Design one blade of a two-blade folding rotor that turns clockwise seen from above the drone. Four are used in each drone, so 400,000 a year.

The blade swings on a shoulder screw 5.5 mm from the rotor axis. The shoulder is 3.0 mm in diameter and 3.0 mm long, under a 4.8 mm head. The opposite blade's screw is 11 mm away. At the blade's level nothing fixed comes nearer than 86 mm to the rotor axis.

Two blades together must lift 0.61 N at about 4,750 rpm for as little power as possible, and 1.4 N at 7,200 rpm for seconds. The motor gives 8 mN m and 18 mN m at those points. Spin alone opens the blade, so it must move freely on its screw.

Our moulds do not reliably fill long sections thinner than 0.85 mm. Blades hit grass and fingers; they should bend before they shatter.

Hover power falls with diameter, so I take most of the room: 72 mm from pivot to tip, 155 mm across the rotor. Seen from above, the chord peaks at 18.7 mm. The pitch rises to 20° near the root and eases to 14.5° at the tip, where the air arrives faster.

At 7,200 rpm a blade of about 1.4 g pulls outward with some 32 N. The eye is 6.4 mm across and 2.8 mm high, bored 3.12 mm. Its two sides offer 9.2 mm², so they see about 3.5 MPa. Glass-filled nylon, gated at the eye, lays its fibres along this pull and keeps the thin blade stiff.

The eye is 0.2 mm shorter than the shoulder, which leaves the blade free under a tight screw.

The section is cambered, with a round nose. Measured along the screw, it keeps 0.85 mm to help it fill, and the last 0.8 mm tapers to a 0.35 mm trailing edge. Square to the pitched surface, that 0.85 mm is only about 0.77 mm, less than the moulds reliably fill. `BLADE_WALL` must grow to 0.94 mm, which leaves 0.94 × 0.91 = 0.855 mm where the surface is steepest, ahead of the tapered edge. Filling still needs a trial. The root thickens to 2.2 mm where it joins the eye.

The model, in build123d:

```python
"""Blade B: blade A mirrored, so that it turns clockwise, seen from the drone's top.
The origin is on the axis of the blade's screw, in the eye's face toward the motor; x runs to the tip, z to the drone's top."""

import functools
import math
from build123d import *

DRAFT = 1.0
FINE_DRAFT = 0.6
BLADE = [(1.8, 2.0, -2.0, 0, 2.2), (6, 5.4, -3.9, 11, 1.7), (12, 8.5, -6.2, 16, 1.3), (20, 9.6, -8.1, 20, 1.15), (32, 9.8, -8.9, 19.5, 1.05),
         (45, 8.9, -8.3, 17.5, 1.0), (58, 7, -6.7, 16, 0.95), (67, 5, -4.8, 15, 0.95), (72, 3.6, -3.6, 14.5, 0.95)]
CAMBER, EYE_D, EYE_HIGH = 0.025, 6.4, 2.8
NOSE_R, TAIL_T, TAIL_RUN = 0.4, 0.35, 0.8
BLADE_WALL = 0.85  # the least along the screw, kept up to the tail's wedge; square to the surface it falls to about 0.77
AEROFOIL = [(0, 0), (0.12, 0.7), (0.35, 1), (0.7, 0.7), (1, 0)]  # share of the chord, and of the swell over that wall
SHOULDER_D = 3
ADD = Mode.ADD
CUT = Mode.SUBTRACT
LOW = (Align.CENTER, Align.CENTER, Align.MIN)


def lean(height, draft=DRAFT):
    return abs(height) * math.tan(math.radians(draft))


def pins(spots, d, z0, z1, draft=FINE_DRAFT, mode=ADD):
    """Round bosses or holes, d across at z0, narrowing toward z1."""
    radii = (d / 2, d / 2 - lean(z1 - z0) * draft / DRAFT)[::1 if z1 > z0 else -1]
    with Locations(*((x, y, min(z0, z1)) for x, y in spots)):
        if draft:
            Cone(*radii, abs(z1 - z0), align=LOW, mode=mode)
        else:
            Cylinder(d / 2, abs(z1 - z0), align=LOW, mode=mode)


def turned(profile, mode=ADD, at=(0, 0)):
    """A profile (radius, z) revolved about an upright axis."""
    revolve(Face(Wire.make_polygon([(at[0] + r, at[1], z) for r, z in profile])), Axis((*at, 0), (0, 0, 1)), mode=mode)


def blade_height(row, y):
    """The mean line of a blade section."""
    _, lead, trail, angle, _ = row
    chord = lead - trail
    return EYE_HIGH / 2 + y * math.tan(math.radians(angle)) - 4 * CAMBER * chord * ((y - (lead + trail) / 2) / chord) ** 2


def blade_section(row):
    """A cambered aerofoil with a round nose and a wedge for a tail; both thicken into the root."""
    x, lead, trail, _, thick = row
    wall = max(BLADE_WALL, 2 * thick - 2.6)
    start, end, shares = lead - NOSE_R, trail + TAIL_RUN, [share for share, _ in AEROFOIL]
    spot = lambda y, depth: (x, y, blade_height(row, y) + depth / 2)
    sides = [[spot(start + (end - start) * share, way * (wall + (thick - wall) * full)) for share, full in AEROFOIL] for way in (1, -1)]
    tail = [spot(trail, way * (wall - BLADE_WALL + TAIL_T)) for way in (1, -1)]
    nose = Edge.make_spline([sides[1][0], spot(lead, 0), sides[0][0]], parameters=[0, 0.5, 1])
    wedge = Wire.make_polygon([sides[0][-1], *tail, sides[1][-1]], close=False)
    return Face(Wire([nose, *(Edge.make_spline(points, parameters=shares) for points in sides), *wedge.edges()]))


@functools.cache
def make_blade_a():
    """Turns anticlockwise, seen from the drone's top."""
    with BuildPart() as blade:
        loft([blade_section(row) for row in BLADE])
        turned([(0, 0), (EYE_D / 2 - 0.1, 0), (EYE_D / 2, EYE_HIGH / 2), (EYE_D / 2 - 0.1, EYE_HIGH), (0, EYE_HIGH)])
        pins([(0, 0)], SHOULDER_D + 0.12, -1, EYE_HIGH + 1, 0, CUT)
    return blade.part


part = make_blade_a()

with BuildPart() as other:
    add(part)
    mirror(about=Plane.XZ, mode=Mode.REPLACE)

result = other.part
```
